Each retracting leg of a camera drone hangs between two side plates. This one also carries the servo. Places are (outward, up) in mm from the leg's pivot.

- Pivot: an M3 screw at (0, 0) into the end of the leg's pin.
- Servo: case 40.4 x 20, long side upright, centred at (-25, 3.1), passing through the plate. Its flange lies on the outer face, with holes 49.5 x 10 apart, and M3 spacers stand behind them.
- Two cross bars hold the plate by M3 threads at (-71, 48.7) and (-42, 48.7). Above them the bars widen over the plate, from a height of 53.5.
- A hard landing pushes the pivot up with about 620 N.
- Outdoor use, low mass, 200 a year.

Everything this plate joins lies in one plane, so it is a flat 3 mm piece of 6061-T6, cut by laser. The seven 3.4 mm screw holes are drilled in a jig afterwards, because they place the leg and the servo.

The window is 20.8 x 41.2 mm, which leaves 0.4 mm round the servo's case. The weakest place lies between the two bars' screws. Both are to one side of the pivot, so its 620 N loads the far screw with about 900 N and bends the plate with 22 N m. On the 19 mm of depth there that makes about 120 MPa, under half the alloy's yield.

The top edge stops at 53.5 mm, where the bars begin to widen. The outline's lower corners are rounded to 5 mm.

The model, in build123d:

```python
"""Servo plate."""

import math
from build123d import *

CLEAR = {2: 2.4, 2.5: 2.9, 3: 3.4, 4: 4.5}  # clearance holes
THICK = 3
BELLY_Z = 302
LEG_X = 143
LEG_L = 277
SPLAY = 33
RING_D = 20
LEG_Z = RING_D / 2 + LEG_L * math.cos(math.radians(SPLAY))
SERVO_AT, SERVO_L, SERVO_W, SERVO_AX = (-25, -7), 40.4, 20, 10.1  # standard-size servo
SERVO_HOLES = (49.5, 10)
BLOCKS_X = (72, 101)
BLOCK_EAR = 4
BLOCK_SCREW = 11
BLOCK_FILLET = 2.2
BELLY_UP = BELLY_Z - LEG_Z
RETRACT_TOP = BELLY_UP - BLOCK_EAR - BLOCK_FILLET
RETRACT_OUTLINE = ((-77, RETRACT_TOP), (-77, RETRACT_TOP - 10), (-43, RETRACT_TOP - 20), (-43, -27), (-15, -27), (-9, -13), (2, -8.8), (9, -4), (9, 4), (-12, 33), (-20, RETRACT_TOP))
DOWN = (Align.CENTER, Align.CENTER, Align.MAX)


def four_ways(x, y):
    return [(x, y), (-x, y), (-x, -y), (x, -y)]


def holes(face, spots, d, depth):
    """Holes into the part being built, from a plane whose normal points out of it."""
    with Locations(*[face.location * Pos(*spot) for spot in spots]):
        Cylinder(d / 2, depth, align=DOWN, mode=Mode.SUBTRACT)


def level(z):
    return Plane.XY.offset(z)


CENTRE = [(0, 0)]
SERVO_MID = SERVO_AT[1] + SERVO_L / 2 - SERVO_AX
EAR_SCREWS = [(SERVO_AT[0] + x, SERVO_MID + z) for x, z in four_ways(SERVO_HOLES[1] / 2, SERVO_HOLES[0] / 2)]
BLOCK_SCREWS = [(x - LEG_X, BELLY_UP - BLOCK_SCREW) for x in BLOCKS_X]


def retract_plate():
    with BuildPart() as plate:
        with BuildSketch() as flat:
            Polygon(*RETRACT_OUTLINE, align=None)
            fillet([v for v in flat.vertices() if v.Y < RETRACT_TOP - 1], 5)
        extrude(amount=THICK)
        holes(level(THICK), EAR_SCREWS + BLOCK_SCREWS + CENTRE, CLEAR[3], THICK)
    return plate.part


with BuildPart() as plate:
    add(retract_plate())
    with BuildSketch():
        with Locations((SERVO_AT[0], SERVO_MID)):
            RectangleRounded(SERVO_W + 0.8, SERVO_L + 0.8, 1.3)  # standard servo's window
    extrude(amount=THICK, mode=Mode.SUBTRACT)

result = plate.part
```
